Each rotor of a toy quadcopter is turned by a gear on the lower end of its shaft, and this gear is also all that keeps the rotor from lifting out. Taking z = 0 at the lower face of the lower bearing, the shaft ends at z = -6.3 with its last 6 mm knurled to 2.90 to 2.96 mm; the bearing's inner ring is 3.9 mm across, its outer ring starts at 4.9 mm, and the rotor needs 0.25 mm of float there. An 11-tooth brass pinion, module 0.5, 20 degrees, shift +0.35, runs 18.75 mm away between z = -0.8 and -5.0; the gear carries 17.8 mN m at 4,700 rpm and 1.1 N of lift, within a clear radius of 17 mm, 120,000 a year.

Moulded acetal runs quietly against brass without oil. The centres call for 2 x 18.75 / 0.5 - 11 = 64 teeth, and a shift of -0.35 matches the pinion. Tooth load is only 17.8 / 16 = 1.1 N, so a 3 mm face is ample.

The bore matters more, since it holds the rotor down. I limit it to 2.75 to 2.85 mm, which leaves the knurl 0.05 to 0.21 mm tight. Its lower end is closed, so the shaft bottoms there and sets the float without a gauge. Lift goes through a nose 4.4 mm across, which touches the bearing's inner ring and clears the outer one.

A 1 mm web with six holes joins hub and rim and keeps the sections thin. The gate sits on the axis, on the hub's closed end, so the rim shrinks evenly and stays round.

The model, in CadQuery:

```python
"""Main gear. Its z = 0 is the lower face of the teeth, 4.5 mm below the lower face of the lower bearing.
GEAR_Z, SHAFT_Z and TUBE_FROM are heights from that bearing's upper face, 2.5 mm above its lower one."""

import math
import cadquery as cq

WALL = 1.2  # of the hard mouldings
DRAFT = 1
LEAD_IN = 0.3
INSIDE_R = 0.4
MODULE = 0.5
GEAR_TEETH = 64
SHIFT = 0.35
BACKLASH = 0.05
PRESSURE_ANGLE = 20
GEAR_Z, GEAR_FACE, GEAR_WEB, GEAR_RIM_R = -7, 3, 1, 13.9
GEAR_HUB_D, GEAR_HUB_BELOW, GEAR_HOLES, GEAR_HOLE_D, GEAR_HOLE_R = 5.6, 3, 6, 6.5, 8.6
END_FLOAT = 0.25  # of the rotor, either way
THRUST_D = 4.4
NOSE_H = 0.6
GEAR_BORE = 2.8
SHAFT_Z = GEAR_Z - GEAR_HUB_BELOW + WALL  # its end bottoms in the gear, which sets the end float
TUBE_FROM = -2.5


def lean(height, angle=DRAFT):
    return abs(height) * math.tan(math.radians(angle))


def polar(r, angle):
    return r * math.cos(math.radians(angle)), r * math.sin(math.radians(angle))


def tooth_outline(teeth, shift):
    """An involute spur gear with one tooth on +x."""
    angle, pitch_r = math.radians(PRESSURE_ANGLE), MODULE * teeth / 2
    base_r, tip_r, root_r = pitch_r * math.cos(angle), pitch_r + MODULE * (1 + shift), pitch_r - MODULE * (1.25 - shift)
    thickness = MODULE * (math.pi / 2 + 2 * shift * math.tan(angle)) - BACKLASH

    def half_angle(r):
        roll = math.acos(base_r / r)
        return math.degrees(thickness / (2 * pitch_r) + math.tan(angle) - angle - math.tan(roll) + roll)

    radii = (root_r, (root_r + tip_r) / 2, tip_r)
    outline = cq.Workplane("XY")
    for k in range(teeth):
        middle = 360 * k / teeth
        rising, falling = ([polar(r, middle + side * half_angle(r)) for r in radii] for side in (-1, 1))
        outline = outline.lineTo(*rising[0]) if k else outline.moveTo(*rising[0])
        outline = (
            outline.threePointArc(rising[1], rising[2])
            .lineTo(*falling[2])
            .threePointArc(falling[1], falling[0])
        )
    return outline.close()


web_z, nose_z = (GEAR_FACE - GEAR_WEB) / 2, TUBE_FROM - END_FLOAT - GEAR_Z
web_top, hub_top = web_z + GEAR_WEB, nose_z - NOSE_H

hub = (
    cq.Workplane("XZ")
    .polyline([
        (0, -GEAR_HUB_BELOW),
        (GEAR_HUB_D / 2 - lean(web_z + GEAR_HUB_BELOW), -GEAR_HUB_BELOW),
        (GEAR_HUB_D / 2, web_z),
        (GEAR_HUB_D / 2, web_top),
        (GEAR_HUB_D / 2 - lean(hub_top - web_top), hub_top),
        (THRUST_D / 2, hub_top),
        (THRUST_D / 2, nose_z),
        (0, nose_z),
    ])
    .close()
    .revolve(360, (0, 0, 0), (0, 1, 0))
)
holes = (
    cq.Workplane("XY")
    .polarArray(GEAR_HOLE_R, 180 / GEAR_HOLES, 360, GEAR_HOLES)
    .circle(GEAR_HOLE_D / 2)
    .extrude(GEAR_FACE)
)

gear = (
    tooth_outline(GEAR_TEETH, -SHIFT)
    .extrude(GEAR_FACE)
    .cut(cq.Workplane("XY").circle(GEAR_RIM_R).extrude(web_z))
    .cut(cq.Workplane("XY", origin=(0, 0, web_top)).circle(GEAR_RIM_R).extrude(GEAR_FACE - web_top))
    .union(hub)
)
# the circles where the web meets the rim and the hub
gear = gear.edges(cq.selectors.BoxSelector((-1, -1, web_z - 0.1), (1, 1, web_top + 0.1))).fillet(INSIDE_R)
gear = gear.cut(holes)
gear = gear.cut(
    cq.Workplane("XY", origin=(0, 0, SHAFT_Z - GEAR_Z))
    .circle(GEAR_BORE / 2)
    .extrude(nose_z - (SHAFT_Z - GEAR_Z))
)
gear = gear.faces(">Z").edges(cq.selectors.RadiusNthSelector(0)).chamfer(LEAD_IN)

result = gear
```
